The speed of a ball shooter is measured on a separate small shaft, driven by a toothed belt. Design the pulley on that shaft.

- Shaft: 12.7 mm hexagon. Two clips on it stand 25.5 mm apart and hold the pulley.
- Belt: HTD 5M, 9 mm wide, 116 teeth. Its middle runs 19 mm from the inner clip.
- Driver: 30 teeth, 182.5 mm away, at most 5,676 rpm.
- The pulley turns only an encoder, so torque is negligible.
- A fixed pillar of 9.5 mm stands 50 mm from the shaft's axis.
- The unit swings with a turret, so low mass helps.
- Two a year.

Belt and centre distance settle the teeth: with 30 on the driver, 55 put the centres at 182.7 mm, within 0.2 mm of the distance given. The pulley then turns at 3,100 rpm at most.

With almost no torque, printed PETG is strong enough, and the hexagon bore comes with the print, at 12.95 mm across flats. The toothed part is 12.7 mm wide, with a 1.5 mm flange at each side of the belt. A hub of 24 mm, also 12.7 mm long, carries it out to the belt's line; together they fill the space between the clips with 0.1 mm of play.

Six 14 mm holes take about 15 g out of the web.

The flanges are 89.8 mm across and would pass a pillar of 9.5 mm with only 0.35 mm to spare. That is not enough: the bore's slack on the shaft lets the pulley sit 0.125 mm off centre, and the 0.23 mm left is no more than a print of this size can be out. Lower flanges would gain little, as the belt's back stands about as high. So the pillar must be thinned from 9.5 to 8 mm before the pulley is made, and its designer is asked for that. It leaves 0.98 mm with the slack taken off, and still 1.35 mm of wall round the pillar's 5.3 mm bore. Roundness must be checked on every print all the same.

The part in CadQuery (millimetres):

```python
"""Encoder pulley."""

import math
import cadquery as cq


def radial(r, degrees):
    return r * math.cos(math.radians(degrees)), r * math.sin(math.radians(degrees))


HEX_PRINTED = 12.95
HUB_W = 12.7
BELT_PITCH = 5
RIM = 1.5
HTD_DEPTH, HTD_FLOOR_R, HTD_TIP_R = 2.15, 1.65, 0.48        # the HTD 5M groove
WEB_HOLE, WEB_HOLES = 14, [radial(24, a) for a in range(10, 370, 60)]       # in the pulley's web
ENCODER_PULLEY = 55


def hexagon(across):
    corner_r = across / 2 / math.cos(math.radians(30))
    return [radial(corner_r, a) for a in range(0, 360, 60)]


def disc(d, z0, z1):
    return cq.Workplane("XY", origin=(0, 0, z0)).circle(d / 2).extrude(z1 - z0)


def printed_bore(z0, z1, lead=0.8):
    """For the hexagon shaft, with a lead-in at both ends."""
    tool = (
        cq.Workplane("XY", origin=(0, 0, z0))
        .polyline(hexagon(HEX_PRINTED))
        .close()
        .extrude(z1 - z0)
    )
    r = HEX_PRINTED / 2
    for end, way in ((z0, 1), (z1, -1)):
        tool = tool.union(
            turned([(0, end), (r + lead, end), (r - lead, end + 2 * lead * way), (0, end + 2 * lead * way)])
        )
    return tool


def turned(profile):
    """Revolves a list of (radius, z) about z."""
    return cq.Workplane("XZ").polyline(profile).close().revolve(360, (0, 0), (0, 1))


def pulley_r(teeth):
    return teeth * BELT_PITCH / math.tau - 0.57


def toothed(teeth, z0, z1):
    """The toothed barrel of an HTD pulley: each groove has a round floor, and opens outward over rounded tips."""
    r, step = pulley_r(teeth), 360 / teeth
    floor, tip, apart = r - HTD_DEPTH + HTD_FLOOR_R, r - HTD_TIP_R, HTD_FLOOR_R + HTD_TIP_R         # where the arcs' centres lie
    half = math.degrees(math.acos((floor ** 2 + tip ** 2 - apart ** 2) / (2 * floor * tip)))
    x, y = radial(tip, half)
    x, y = floor + (x - floor) * HTD_FLOOR_R / apart, y * HTD_FLOOR_R / apart
    join_r, join = math.hypot(x, y), math.degrees(math.atan2(y, x))

    outline = cq.Workplane("XY", origin=(0, 0, z0)).moveTo(*radial(r, half))
    for k in range(1, teeth + 1):
        a = k * step
        outline = (
            outline
            .threePointArc(radial(r, a - step / 2), radial(r, a - half))
            .tangentArcPoint(radial(join_r, a - join), relative=False)
            .threePointArc(radial(r - HTD_DEPTH, a), radial(join_r, a + join))
            .tangentArcPoint(radial(r, a + half), relative=False)
        )
    return outline.close().extrude(z1 - z0)


def flanged(teeth, z0=0, width=HUB_W):
    pulley = toothed(teeth, z0 + RIM, z0 + width - RIM)
    for z in (z0, z0 + width - RIM):
        pulley = pulley.union(disc(2 * pulley_r(teeth) + 3.4, z, z + RIM))
    return pulley


web_holes = (
    cq.Workplane("XY", origin=(0, 0, HUB_W))
    .pushPoints(WEB_HOLES)
    .circle(WEB_HOLE / 2)
    .extrude(HUB_W)
)

result = (
    flanged(ENCODER_PULLEY, HUB_W)
    .union(disc(24, 0, HUB_W))
    .cut(web_holes)
    .cut(printed_bore(0, 2 * HUB_W))
)
```
